On top of a walking robot's centre servo, one part must hold the power switch, the battery connector and a folded battery holder.

Datum: middle of the servo's top, y toward the battery.
- Servo: back face at y = −16 mm; two case-screw holes at x = ±7.5, z = −4. A round boss, 11 mm across and 3 mm high, stands on that face at z = −11.5, amid a panel just as high and 21.6 mm wide, whose top edge is at z = −8.5; a link moves at y = −21. The face toward the battery is at y = 16. Beyond it the horn turns, up to z = −0.5, and a second link moves at y = 21, its hub up to z = 0.5.
- Rocker switch facing −y: cut-out 19.2 × 13 mm, panel 1.4 mm.
- T plug facing +x: body 13 × 7 × 8 mm.
- Holder: wall at y = 5, underside at z = 8.5. Screws go down at x = ±3, y = −12, z = 24, and in from −x at x = −11.5, y = −5, z = 17.5.
- Pack: 92 g, centred near x = 7, y = 17.
- A wired fuse, 2.8 × 7.1 mm, replaceable; wires leave toward −x.
- Rubber band, 11.5 mm wide and 1.1 mm thick, as a handle: runs along x over the top, under the holder's top tab.
- One a year.

So many seats in one small block suit printing. It is solid ABS, built up from its front face, with the holder's screw pilots drilled to size.

The servo offers no spare threads on top, so a 2 mm skirt hangs down its back face. Two longer case screws pass through the skirt and close the servo again. A round notch clears the servo's boss.

The switch's opening runs right through to the rear. Behind the 1.4 mm panel it widens for the switch's catches. The holder's wall covers the rear; with the pack unplugged and the holder off, the open rear lets a soldering iron reach the fuse, which lies behind the switch; a channel above it leads to the plug's tabs. The T plug sits 3.5 mm deep in a side pocket and is held with epoxy. A 6 mm square window lets the wires out at the other side.

A shelf stands on the servo and carries the holder at 8.5 mm, directly under the pack's weight. A groove 0.9 mm deep across the top takes a rubber band that serves as a handle.

The model, in build123d:

```python
"""Switch housing."""

from build123d import *

M2_CLEAR = 2.2
TAPPING_L = 8
TAPPING_PILOT = 1.7
SERVO_NOSE = 11.5
SERVO_HALF = 16  # to its sides and to its flange faces
SERVO_CASE_SCREW = 7.5
LEAD_IN = 0.5
HOUSING_HALF, HOUSING_FRONT, HOUSING_BACK, HOUSING_H = 11.5, -18, 5, 24
SKIRT_H, SKIRT_NOTCH_R = 7.5, 6
SWITCH_Z, SWITCH_PANEL, SWITCH_CATCH = 8, 1.4, (20.6, 6.4)
SWITCH_CUT = (19.2, 13)
WIRE_WINDOW, WIRE_WINDOW_Y, WIRE_WINDOW_Z = (6, 6), -2.5, 5
T_PLUG_W = 13
T_PLUG_H = 7
T_MALE_L = 8
T_PLUG_X, T_PLUG_Y, T_PLUG_Z = 8, -9, 18
WIRE_WAY = [(9.6, -14.5), (5.3, -14.5), (5.3, -11.5), (2.5, -8.7), (0.5, -8.7), (0.5, HOUSING_BACK), (9.6, HOUSING_BACK)]  # takes the ground wires wide round the plus tab
SHELF_FROM, SHELF_FLAT, SHELF_END = -4, 14, 19  # the battery holder lies on it
TOP_SCREWS, SIDE_SCREW = [(-3, -12), (3, -12)], (-5, 17.5)
BAND_Y = -8
BAND_GROOVE = 0.9
HOLDER_Z = 8.5
SIDES = (1, -1)


def rounded(corners):
    """A face through corners (x, y, radius)."""
    with BuildSketch(mode=Mode.PRIVATE) as sketch:
        with BuildLine():
            Polyline([c[:2] for c in corners], close=True)
        make_face()
        for x, y, radius in corners:
            if radius:
                fillet(sketch.vertices().sort_by_distance((x, y, 0))[0], radius)
    face = sketch.sketch_local.face()
    return face if face.normal_at().Z > 0 else -face


def plain(points):
    return rounded([(x, y, 0) for x, y in points])


front = Plane.XZ.offset(-HOUSING_FRONT)
depth = HOUSING_BACK - HOUSING_FRONT
with BuildPart() as housing:
    with BuildSketch(front):
        Rectangle(2 * HOUSING_HALF, HOUSING_H, align=(Align.CENTER, Align.MIN))
    extrude(amount=-depth)
    with BuildSketch(front):  # skirt for the servo's two upper case screws
        Rectangle(2 * HOUSING_HALF, SKIRT_H, align=(Align.CENTER, Align.MAX))
        with Locations((0, -SERVO_NOSE)):
            Circle(SKIRT_NOTCH_R, mode=Mode.SUBTRACT)
        with Locations([(s * SERVO_CASE_SCREW, SERVO_CASE_SCREW - SERVO_NOSE) for s in SIDES]):
            Circle(M2_CLEAR / 2, mode=Mode.SUBTRACT)
    extrude(amount=HOUSING_FRONT + SERVO_HALF)
    with BuildSketch(front):
        with Locations((0, SWITCH_Z)):
            Rectangle(*SWITCH_CUT)
    extrude(amount=-depth, mode=Mode.SUBTRACT)
    with BuildSketch(front.offset(-SWITCH_PANEL)):  # the switch's catches spring out here
        with Locations((0, SWITCH_Z)):
            Rectangle(*SWITCH_CATCH)
    extrude(amount=-depth, mode=Mode.SUBTRACT)
    with Locations((T_PLUG_X, T_PLUG_Y, T_PLUG_Z)):  # seat of the T plug
        Box(T_MALE_L, T_PLUG_W + 0.2, T_PLUG_H + 0.2, align=(Align.MIN, Align.CENTER, Align.CENTER), mode=Mode.SUBTRACT)
    with BuildSketch(Plane.XY.offset(SWITCH_Z + SWITCH_CUT[1] / 2)):  # way for its wires, the fuse and the epoxy
        add(plain(WIRE_WAY))
    extrude(amount=T_PLUG_Z + T_PLUG_H / 2 + 0.1 - SWITCH_Z - SWITCH_CUT[1] / 2, mode=Mode.SUBTRACT)
    with BuildSketch(Plane.YZ.offset(SHELF_FROM)):  # the shelf stands on the servo, under the pack's middle
        add(plain([(HOUSING_BACK, 0), (SHELF_END, 0), (SHELF_END, HOLDER_Z - LEAD_IN), (SHELF_END - LEAD_IN, HOLDER_Z), (SHELF_FLAT, HOLDER_Z), (HOUSING_BACK, SWITCH_Z - SWITCH_CUT[1] / 2)]))
    extrude(amount=HOUSING_HALF - SHELF_FROM)
    with Locations((-HOUSING_HALF, WIRE_WINDOW_Y, WIRE_WINDOW_Z)):
        Box(HOUSING_HALF, *WIRE_WINDOW, mode=Mode.SUBTRACT)
    with Locations((0, BAND_Y - 0.2, HOUSING_H)):  # groove for the rubber band
        Box(2 * HOUSING_HALF, depth, BAND_GROOVE, align=(Align.CENTER, Align.MIN, Align.MAX), mode=Mode.SUBTRACT)
    with Locations([(x, y, HOUSING_H) for x, y in TOP_SCREWS]):
        Hole(TAPPING_PILOT / 2, TAPPING_L)
    with Locations(Plane((-HOUSING_HALF, *SIDE_SCREW), z_dir=(-1, 0, 0))):
        Hole(TAPPING_PILOT / 2, TAPPING_L)

result = housing.part
```
